A wall-hung transfer switch cabinet of at most 18 kg needs its back and side walls, with the upright edges of its door opening, under dripping pipes; 1,500 a year. From the centre of the wall face, four M8 bolts pass at x ±175, y ±225 mm, a roof and a floor close the ends at y ±250 mm, and a 340 x 440 mm mounting plate enters from the front onto studs at x 0, y ±205 mm. The 400 x 500 mm door has 15 mm skirts and no seal, and its inner face shuts at z 198.8 mm; it swings on leaves at the right (axis x 192, z 191.5 mm, centred at y ±153 mm), while at the left its lock cam, front face at z 178 mm, reaches x -190 mm and pulls forward with 53 N.

The walls must carry the cabinet, shed drips and give the lock something to pull on. I fold back and sides from one laser-cut sheet of 1.21 mm DC01, powder coated, so the long rear corners have no seam. It weighs 0.84 x 0.5 x 0.00121 m³ x 7,850 = 4.0 kg.

The front edges turn in by 25 mm. That leaves a 350 mm opening, 5 mm a side over the mounting plate, and the lock cam laps 15 mm behind the flange. The sheet then runs forward and ends in an 8 mm lip, flared outward by 60 degrees. This makes a gutter inside the door's skirt that leads water down instead of in.

Beside the lock the lip stops 0.15 mm short of the door, which is room for paint, so the door shuts on it there. On the hinge side it clears by 1 mm. The gutter ends are mitred to meet roof and floor.

The model, in build123d:

```python
"""Body."""

from itertools import pairwise
from math import cos, radians, sin
from build123d import *

THIN = 1.21
BEND = 1.2
WIDTH = 400
HEIGHT = 500
DEPTH = 200
BODY_DEPTH = 179.5
DOOR_INSIDE = DEPTH - THIN
FRAME = 25
LIP = 8
FLARE = 60
LIP_KNEE = DOOR_INSIDE - THIN / 2 * sin(radians(FLARE)) - LIP * cos(radians(FLARE))
PAINT, DOOR_GAP = 0.15, 1  # the door shuts on the painted lip beside the lock, and clears the other three
WALL_HOLES = [(x, y) for x in (-175, 175) for y in (-225, 225)]
UP = (Align.CENTER, Align.CENTER, Align.MIN)
CUT = Mode.SUBTRACT


def block(xs, ys, zs, mode=Mode.ADD):
    """A box between limits; a single number is a centred size."""
    limits = [sorted(v) if isinstance(v, tuple) else (-v / 2, v / 2) for v in (xs, ys, zs)]
    with Locations(tuple((a + b) / 2 for a, b in limits)):
        Box(*(b - a for a, b in limits), mode=mode)


def rod(d, z0, z1, places=((0, 0),), mode=Mode.ADD):
    with Locations(*places), Locations((0, 0, z0)):
        Cylinder(d / 2, z1 - z0, align=UP, mode=mode)


def bore(d, z0, z1, places=((0, 0),)):
    rod(d, z0, z1, places, CUT)


def prism(sketch, z0, z1, plane=Plane.XY, **options):
    extrude(plane.offset(z0) * sketch, amount=z1 - z0, dir=plane.z_dir, **options)


def polar(r, angle):
    return r * cos(radians(angle)), r * sin(radians(angle))


def folded(path, gauge, radius):
    """The section of a sheet that is bent along this centre line."""
    points = [Vector(p) for p in path]
    ways = [(b - a).normalized() for a, b in pairwise(points)]
    lefts = [Vector(-w.Y, w.X) for w in (ways[0], *ways, ways[-1])]
    mitres = [(a + b) * (gauge / 2 / (1 + a.dot(b))) for a, b in pairwise(lefts)]
    with BuildSketch() as section:
        Polygon(*[p - m for p, m in zip(points, mitres)], *[p + m for p, m in zip(points, mitres)][::-1], align=None)
        for corner, mitre, (a, b) in zip(points[1:], mitres[1:], pairwise(ways)):
            inward = mitre if a.cross(b).Z > 0 else -mitre
            fillet(section.vertices().sort_by_distance(corner + inward)[0], radius)
            fillet(section.vertices().sort_by_distance(corner - inward)[0], radius + gauge)
    return section.sketch


def gutter(half, gap=DOOR_GAP):
    """Centre line of the frame, neck and flared lip at the front of a wall."""
    neck, front, knee = half - FRAME + THIN / 2, BODY_DEPTH - THIN / 2, LIP_KNEE - gap
    rise, reach = polar(LIP, FLARE)
    return [(half - THIN / 2, front), (neck, front), (neck, knee), (neck + reach, knee + rise)]


def gutter_mitres(half, span, gap=DOOR_GAP):
    """What is cut from both ends of a gutter so that it meets its neighbours."""
    x, y, knee, relief = half - FRAME, span - FRAME, LIP_KNEE - gap, THIN + BEND
    rise, reach = polar(1, FLARE)
    with BuildPart() as waste:
        with BuildSketch(Plane.XY.offset(BODY_DEPTH - THIN)):
            Polygon((x + relief, y + relief - 0.15), (half - relief, span - relief - 0.15), (half - relief, span), (x + relief, span), align=None)
        extrude(amount=THIN)
        block((x - 1, x + relief), (y, span), (BODY_DEPTH - 2, knee - 1))
        with BuildSketch(Plane((x + THIN / 2, 0, knee), x_dir=(reach, 0, rise), z_dir=(-rise, 0, reach))):
            Polygon((-3, y), (1.5, y), (1.5, y + 1.2), (LIP, y + LIP * reach), (LIP, span), (-3, span), align=None)
        extrude(amount=3, both=True)
        mirror(about=Plane.XZ)
    return waste.part


x, y = WIDTH / 2, HEIGHT / 2
left, right = ([(x - THIN / 2, THIN / 2), *gutter(x, gap)] for gap in (PAINT, DOOR_GAP))
with BuildPart() as body:
    prism(folded([(-a, z) for a, z in left[::-1]] + right, THIN, BEND), -y, y, Plane.XZ)
    add([gutter_mitres(x, y), gutter_mitres(x, y, PAINT).mirror(Plane.YZ)], mode=CUT)
    bore(9, 0, THIN, WALL_HOLES)  # M8 wall bolts

result = body.part
```
